An 18 g flywheel in a spinning toy, of which 200,000 are made a year, turns at up to 12,700 rpm on a vertical shaft, which must work either way up and survive falls of 850 mm. Measured up from the floor of the lower bearing cup, that cup is 2.3 deep and the upper one opens at 12.4 and ends at 14.7, both with 1.58 bores. The flywheel's hub has a 2.0 bore and sits from 6.9 to 10.9; a plastic pinion with a 1.59 ±0.05 bore fills 2.8 to 6.9 below it and passes 8.7 mN m.

A fall is the hard case here, so the shaft is 42CrMo4, hardened. Cold heading forms its steps without cutting them from thicker bar, and grinding finishes the journals and the flywheel's seat in one holding, so that they run true.

The steps let each piece go on from below. There is a 1.5 journal, a 1.6 knurled seat for the pinion, a 2.02 seat that presses into the flywheel, and a 3.0 shoulder at 10.9. In a fall on the toy's top the flywheel is driven against this shoulder, not along a bare press fit. The upper journal follows at once, which keeps the cup close to the mass.

Both ends taper to 1.0, so they find their cups and rub on a small radius. The length of 14.3 leaves 0.4 of end float, so the shaft is never pinched between the two cups.

CAD program (build123d, mm):

```python
"""Flywheel shaft. The flywheel is pressed up against the shoulder, which holds it in a fall on the toy's top, and the pinion against the flywheel.

The pinion's seat has a straight knurl, whose teeth stand 0.07 proud of the 1.6 diameter; it is drawn plain.
"""

from build123d import *

PRESS = 0.02
UPPER_SEAT_Z = 19.8
DISC_HUB_H = 4
DISC_BORE_D = 2
FLYWHEEL_Z, ROTOR_PINION_Z = 14.3, 10.2
SHAFT_D, JOURNAL_D, PIVOT_D, SHAFT_FLOAT = 1.6, 1.5, 1, 0.4
SHOULDER_D, SHOULDER_H, SHAFT_CONE = 3, 0.5, 0.4
CUP_DEPTH = 2.3
LOWER_SEAT_Z = 9.7
SHAFT_Z = LOWER_SEAT_Z - CUP_DEPTH
SHAFT_LENGTH = UPPER_SEAT_Z + CUP_DEPTH - SHAFT_FLOAT - SHAFT_Z


def shaft_profile(journal_d, seat_d):
    """The flywheel shaft's half section: lower journal, pinion's seat, flywheel's seat, shoulder and upper journal."""
    pinion, seat = ROTOR_PINION_Z - SHAFT_Z, FLYWHEEL_Z - SHAFT_Z
    shoulder, point = seat + DISC_HUB_H, (journal_d - PIVOT_D) / 2
    steps = [(0, 0), (PIVOT_D, 0), (journal_d, point), (journal_d, pinion), (SHAFT_D, pinion), (SHAFT_D, seat), (seat_d, seat + SHAFT_CONE),
             (seat_d, shoulder), (SHOULDER_D, shoulder), (SHOULDER_D, shoulder + SHOULDER_H), (journal_d, shoulder + SHOULDER_H + SHAFT_CONE),
             (journal_d, SHAFT_LENGTH - point), (PIVOT_D, SHAFT_LENGTH), (0, SHAFT_LENGTH)]
    return [(d / 2, z) for d, z in dict.fromkeys(steps)]


with BuildPart() as shaft:
    with BuildSketch(Plane.XZ):
        Polygon(*shaft_profile(JOURNAL_D, DISC_BORE_D + PRESS), align=None)
    revolve(axis=Axis.Z)

result = shaft.part
```
